One of two folding blades on an anticlockwise lifting propeller, 838 mm in diameter.

- Datum: pivot axis, 45 mm from the motor shaft and parallel to it.
- Hub: two plates 8 mm apart. The blade turns on a steel sleeve 8 mm across, between two PTFE washers, 22 mm across and 1 mm thick.
- A spacer between the plates comes within 14.5 mm of the pivot. Its corners, 21 mm to each side, stop the blade at ±95°.
- Lift per blade: 30 N at 2,250 rpm in hover, 67.5 N at 3,200 rpm at peak.
- It folds by hand and must keep its place by light friction.
- Works wet, from 0 to 45 °C.
- Blades must match closely in weight.
- Needed: 32,000 a year.

At this number, and with matched weights, the blade is moulded. PA6-GF30 is gated at the root, so the fibres run along the span, where the pull is.

The root is 26 × 6 mm with an 8.2 mm eye. Its 6 mm and two washers fill the 8 mm gap, and its rounded end, 13 mm from the pivot, turns clear of the spacer.

Bending is worst where the root leaves the washers. With lift acting at 70% of the radius, a rigid blade would see 67.5 N × 237 mm = 16 N m on 156 mm³, or 103 MPa, too close to the strength of wet nylon. Centrifugal pull straightens a flexible blade and should bring this to about 30 MPa, which must be tested. So the neck keeps its full 6 mm and widens without a step, to 38 mm at a radius of 80 mm.

Beyond it the chord grows to 73 mm and falls to 26 mm at the tip, while the pitch rises from 4° to 19° at a radius of 126 mm, then drops to 5° at the tip.

The model, in CadQuery:

```python
"""Propeller blade CCW."""

import math
import cadquery as cq

PROP_D = 838
BLADE_PIVOT = 45
CAMBER = 0.06
ROOT = 6
ROOT_D = 26
SLEEVE_D = 8
ROOT_LENGTH = 20  # from the pivot to the neck
BLADE_ROWS = [(72, 15, 31.5, 6, 0, 0, 1), (80, 16.5, 38, 6, 4, 0.6, 1), (92, 18, 48, 5.8, 12, 2.4, 0.8), (108, 20, 62, 5.4, 18, 4.4, 0.3), (126, 22, 73, 4.9, 19, 5.2),
              (150, 22, 73, 4.4, 16.5, 5), (190, 21, 67, 4.2, 13, 4.6), (240, 19, 59, 3.9, 10, 4.2), (300, 16, 49, 3.4, 7.5, 4),
              (360, 13, 39, 2.8, 6, 4), (400, 10, 32, 2.3, 5.2, 4), (PROP_D / 2, 6, 26, 2, 5, 4)]


def tan(degrees):
    return math.tan(math.radians(degrees))


def aerofoil(radius, lead, chord, thickness, pitch, height, fullness=0):
    """A cambered section with a blunt trailing edge, its nose toward +y. Fullness blends it into a round-nosed bar, which carries the lift's moment to the root."""
    def spot(u, side):
        foil = thickness * 1.3 * math.sqrt(u) * (1 - u) * (1 - 0.3 / thickness) + 0.45 * u
        bar = thickness / 2 * (1 - (1 - math.sqrt(u)) ** 8) * (1 - 0.2 * u ** 4)
        half = foil + (bar - foil) * fullness
        camber = 4 * u * (1 - u) * CAMBER * chord * min(pitch / 8, 1)
        return cq.Vector(radius - BLADE_PIVOT, lead - u * chord, height - u * chord * tan(pitch) + camber + side * half)
    steps = [k / 7 for k in range(-7, 8)]
    skin = cq.Edge.makeSpline([spot(s * s, math.copysign(1, s)) for s in steps], parameters=[s + 1 for s in steps])
    return cq.Wire.assembleEdges([skin, cq.Edge.makeLine(skin.endPoint(), skin.startPoint())])


def make_blade_ccw():
    """The root's full section runs on into the first aerofoil without a step."""
    r, sections = ROOT_D / 2, [aerofoil(*row) for row in BLADE_ROWS]
    tail, skin = sorted(sections[0].Edges(), key=lambda e: e.Length())
    root_end = cq.Wire.makePolygon([cq.Vector(ROOT_LENGTH, y * r, z * ROOT / 2) for y, z in ((-1, -1), (1, -1), (1, 1), (-1, 1))], close=True)
    cuts = [skin.paramAt(d) for d in (0, 0.44, 0.56, 1)]
    neck_end = cq.Wire.assembleEdges([*(skin.trim(a, b) for a, b in zip(cuts, cuts[1:])), tail])  # underside, nose, back and trailing edge
    root = (
        cq.Workplane("XY", origin=(-r, 0, 0))
        .box(ROOT_LENGTH + r, ROOT_D, ROOT, centered=(False, True, True))
        .edges("|Z and <X").fillet(r - 0.5)
        .faces(">Z").workplane(origin=(0, 0, 0))
        .hole(SLEEVE_D + 0.2)
    )
    return (
        cq.Workplane(obj=cq.Solid.makeLoft(sections))
        .union(cq.Workplane(obj=cq.Solid.makeLoft([root_end, neck_end], True)))
        .union(root)
    )


result = make_blade_ccw()
```
